Where cables pass through a steel pivot pin in a robot's wrist, a liner must stop them from chafing.

- The pin has a plain bore, 24 mm across and 16.5 mm long, open at both ends.
- Round its outer end lies a flat flange; screw heads begin 17.9 mm from the axis.
- Beyond its inner end at least 3 mm is free.
- Two leads pass, 4 and 3.5 mm thick. Here they have no jackets: their ETFE cores and screened pairs lie loose and greased. Their plugs, 12 mm wide, go through first.
- The wrist swings ±135°, and the leads twist in the bore.
- The liner goes in by hand from the outer end, without screws or glue, and must stay there.
- Make 300 a year.

Acetal slides well against the greased cores and springs enough to snap in, so one turned piece does both jobs.

The wall is 1.5 mm, which leaves 21 mm for the plugs. The outside is 24.08 mm, a light press in the 24 mm bore, so the liner doesn't turn with the leads. At the outer end a lip, 28 mm across and 1 mm high, stops it and stays clear of the screw heads.

At the inner end a barb of 24.6 mm snaps out 0.1 mm behind the bore. To pass, it is squeezed by 0.6 mm on the diameter. A ramp from 23.4 mm leads it in, and the whole barb needs only 2 mm behind the pin. The edges of the bore are broken, 1 mm outside and 0.5 inside, where the leads bend over them.

A closed ring doesn't go in by hand. Its barb takes a push of about 500 N to enter. The press fit alone then rubs with about 300 N at the end (1.3 MPa on 1240 mm², at a friction of 0.2), and a hand gives some 150 N. So three saw cuts run straight across the inner end, 0.5 mm wide and 15 mm deep, with their inside edges broken. They leave six fingers that spring in by 0.3 mm with the barb, at a strain of about 1 per cent, which acetal takes. Each cut closes by 0.3 mm meanwhile, so the fingers don't meet. A closed collar of 3.5 mm under the lip still keeps the liner from turning. The push falls to about 100 N, and the cuts are too narrow for a core to slip into.

CAD program (CadQuery, mm):

```python
"""Small sleeve."""

import math
import cadquery as cq

PRESS = 0.08
SMALL_IDLE_BORE = 24
IDLE_W = 7
STUB_NECK = 6.5
STUB_FLANGE = 3
SLEEVE_T = 1.5
SLEEVE_LIP = 1
BARB, BARB_PLAY, BARB_LAND, BARB_L = 0.3, 0.1, 0.3, 2  # holds an acetal liner behind its bore
CUT_W, CUT_L, CUT_EDGE = 0.5, 15, 0.1  # saw cuts in the barbed end, and how deep their inside edges are broken


def polar(r, angle, centre=(0, 0)):
    return centre[0] + r * math.cos(math.radians(angle)), centre[1] + r * math.sin(math.radians(angle))


def turned(profile):
    """A profile revolved about Z."""
    return cq.Workplane("XZ").polyline(profile).close().revolve(360, (0, 0, 0), (0, 1, 0))


def barbed(bore, grip, start, length=BARB_L):
    """A liner's outside, from the radius at which its barb's ramp starts up to its flange on z = 0."""
    back, crest, seat = -grip - BARB_PLAY, bore / 2 + BARB, (bore + PRESS) / 2
    return [(start, -grip - length), (crest, back - BARB_LAND), (crest, back), (seat, back), (seat, 0)]


def sleeve_profile(bore):
    """Lines a stub, so that the harness rubs on acetal.."""
    r, grip = bore / 2, STUB_FLANGE + STUB_NECK + IDLE_W
    inside, end = r - SLEEVE_T, -grip - BARB_L
    return [
        (inside, end + 0.5),
        (inside + 0.5, end),
        *barbed(bore, grip, r - 0.3),
        (r + 2, 0),
        (r + 2, SLEEVE_LIP),
        (inside + 1, SLEEVE_LIP),
        (inside, SLEEVE_LIP - 1),
    ]


def finger_cuts(bore):
    """Three saw cuts straight across the inner end. They leave six fingers, which spring in with the barb."""
    r, half, end = bore / 2, CUT_W / 2, -STUB_FLANGE - STUB_NECK - IDLE_W - BARB_L
    edge = r - SLEEVE_T + CUT_EDGE
    one = [(edge, -half), (r + 1, -half), (r + 1, half), (edge, half)]
    star = [polar(y, angle + 90, polar(x, angle)) for angle in range(0, 360, 60) for x, y in one]
    return cq.Workplane("XY", origin=(0, 0, end - 1)).polyline(star).close().extrude(CUT_L + 1)


profile = sleeve_profile(SMALL_IDLE_BORE)

result = turned(profile).cut(finger_cuts(SMALL_IDLE_BORE))
```
